Chips leave a chipper's housing through a flat joint, where a removable chute is screwed on. This is the housing's half of that joint.

Datum: the drum axis and the housing's centre line. The joint is a plane parallel to the axis, 147 mm from it and facing 30° upward; heights are measured in it, down from where a square from the axis meets it.
- Housing sides: 110 mm apart inside, 122 outside.
- Cover: a 5 mm plate on the outside of one housing side. It ends 2 mm short of this flange.
- Floor sheet, 4 mm thick: inner face at 120. Chips slide along it.
- Upper sheet: meets the joint at about 34.
- Chute: 97 mm wide inside, its roof's inner face at 60.
- Chute screws: M6 x 12 with locking patch, at ±35, 12 and 135 down. The chute's own flange is 6 mm thick.

The chute weighs about 4 kg with its centre 0.25 m out, and shakes at 60 Hz. It is unscrewed from outside, with no access behind. Wet chips. Quantity: 2,000 a year.

With no access behind, the screws need threads in the flange itself. A 6 mm S235 plate gives an M6 thread one diameter of length. The plate is laser cut and welded to the housing, then the four holes are drilled and tapped so that welding cannot pull them.

It measures 132 x 153 mm, which puts both screw rows outside the housing's sheets. The chute's moment is about 40 N x 0.25 m = 10 N m. Over rows 123 mm apart that is about 40 N a screw, so shaking matters more than weight. The screws' locking patch keeps them from working loose.

The opening is 97 x 60.5 mm, matching the chute. Its lower edge lies 0.5 mm below the housing's floor, so chips meet no step along the floor. The price is at the sides and above. The housing is 110 mm wide inside, so a ledge of 6.5 mm stands across the stream on each side. The upper sheet arrives 26 mm higher than the opening's top. All three ledges may collect chips, so a first housing must be run with wet chips before the series is cut.

The part in CadQuery (millimetres):

```python
"""Outlet flange."""

import cadquery as cq

SHEET = 1.5
HEAVY = 6
INSIDE = 110
WRAP_R = 120
COVER_T = 5
OUTLET_TOP, OUTLET_BOTTOM, OUTLET_PITCH, OUTLET_ROWS = 3, -150, 70, (-12, -135)
CHUTE_W = 100
CHUTE_TOP = -58.5


def pair(pitch, y=0):
    return [(-pitch / 2, y), (pitch / 2, y)]


HOUSING_W = INSIDE + 2 * HEAVY
COVER_FACE = HOUSING_W / 2 + COVER_T
OUTLET_HOLES = [hole for row in OUTLET_ROWS for hole in pair(OUTLET_PITCH, row)]


def band(width, low, high, corner):
    """A rounded plate about the y axis, from low to high."""
    return (
        cq.Workplane("XY")
        .center(0, (low + high) / 2)
        .rect(width, high - low)
        .extrude(HEAVY)
        .edges("|Z")
        .fillet(corner)
    )


hole = 6

window = band(CHUTE_W - 2 * SHEET, -WRAP_R - 0.5, CHUTE_TOP - SHEET, 2)
holes = cq.Workplane("XY").pushPoints(OUTLET_HOLES).circle(hole / 2).extrude(HEAVY)

flange = band(2 * COVER_FACE, OUTLET_BOTTOM, OUTLET_TOP, 4).cut(window).cut(holes)

result = flange
```
